The upper guide rail on a wall printer's mast is 1,120 mm long and held by M4 screws every 60 mm, the first 20 mm from its end. They go into a T-slot with an 8.2 mm mouth and 2.2 mm lips; behind the lips the slot is 16.5 mm wide, narrows at 45 degrees from 5.25 mm below the face and ends at 9 mm, and the screws' tips reach 6.3 mm below the face. This part gives them their threads, also across a joint between two uprights 120 mm from the lower end, while the carriage pushes sideways with about 150 N at each of its two guide blocks; 200 a year.

Nineteen loose nuts would each have to be found with a screw through the rail. One strip with all nineteen M4 threads at the rail's own pitch slides in from the end and is right everywhere at once. It also runs straight through the joint.

The slot sets the section. A 12 x 5 mm flat lies behind the lips from 2.2 to 7.2 mm deep. At that depth the slanted walls leave 12.6 mm, so the strip slides with 0.3 mm at each side and can't turn with the screws. It bears on 1.9 mm of each lip.

It is steel because the screws reach only 6.3 - 2.2 = 4.1 mm into it, about six turns of M4, too few to trust in aluminium that is tightened repeatedly. It is sawn from flat bar, drilled and tapped in a jig, and zinc plated.

The part in FreeCAD (millimetres):

```python
"""Upper nut strip."""

import FreeCAD as App
import Part
from FreeCAD import Vector


def row(first, pitch, count):
    return [first + pitch * k for k in range(count)]


STRIP_W, STRIP_T = 12, 5  # steel that slides in the 8 mm slot
GUIDE_L = (1180, 1120)
GUIDE_PITCH = 60


def rail_holes(length, pitch):
    count = int((length - 20) // pitch) + 1
    return row((length - (count - 1) * pitch) / 2, pitch, count)


def strip(length, places, d):
    piece = Part.makeBox(length, STRIP_W, STRIP_T, Vector(0, -STRIP_W / 2, -STRIP_T))
    holes = [Part.makeCylinder(d / 2, STRIP_T, Vector(x, 0, 0), Vector(0, 0, -1)) for x in places]
    return piece.cut(holes)


def make_upper_nut_strip():
    return strip(GUIDE_L[1], rail_holes(GUIDE_L[1], GUIDE_PITCH), 4)


result = make_upper_nut_strip()
Part.show(result)
```
